Two bearing inner rings on an 8 mm journal are clamped against the screw's shoulder by a nut on an M8 x 1 thread, 6.5 mm long with a 0.7 mm chamfer at its end. The nut presses on a spacer 12 mm across; measured from the spacer's face, it turns inside a 16.5 mm bore for the first 2 mm, stands free after that, and must stay clear of a coupling hub that begins at 8 mm. It may see 1,790 N when the drive runs into its lower stop, must not work loose as the screw reverses, and has to be tightened with an ordinary spanner; 300 a year.

Vibration and reversals call for a fine thread in steel and a positive lock. I turn the nut from C45.

It is 15 mm across, which leaves 0.75 mm in the bore round it, and 6.5 long, as long as the thread and 1.5 mm short of the coupling hub. About 5.8 mm of full thread carries 1,790 N with a shear stress below 30 MPa, taking half the cylinder at 7 mm as metal.

Two flats, 13 mm apart, take an open spanner on the 4.5 mm that stand out of the bore. A radial M2.5 hole at mid-length, through the round side, takes the set screw that locks the nut. Putting it there keeps the flats whole.

The part in build123d (millimetres):

```python
"""Locknut."""

from build123d import *

FIXED_BEARING = (8, 22, 7)
LOCKNUT_D = 15
LOCKNUT_L = 6.5
LOCKNUT_FLATS = 13
UP = (Align.CENTER, Align.CENTER, Align.MIN)
DOWN = (Align.CENTER, Align.CENTER, Align.MAX)


def flank(y, way):
    """A plane along the screw that looks along way in y, with its Y up."""
    return Plane((0, y, 0), x_dir=(-way, 0, 0), z_dir=(0, way, 0))


def sink(d, depth):
    Cylinder(d / 2, depth, align=DOWN, mode=Mode.SUBTRACT)


def tube(outside, bore, length):
    with BuildPart() as part:
        Cylinder(outside / 2, length, align=UP)
        Hole(bore / 2)
    return part.part


with BuildPart() as part:
    add(tube(LOCKNUT_D, FIXED_BEARING[0], LOCKNUT_L))
    Box(LOCKNUT_FLATS, LOCKNUT_D + 1, LOCKNUT_L, align=UP, mode=Mode.INTERSECT)
    with Locations(flank(LOCKNUT_D / 2, 1)), Locations((0, LOCKNUT_L / 2)):
        sink(2.5, LOCKNUT_D / 2)

result = part.part
```
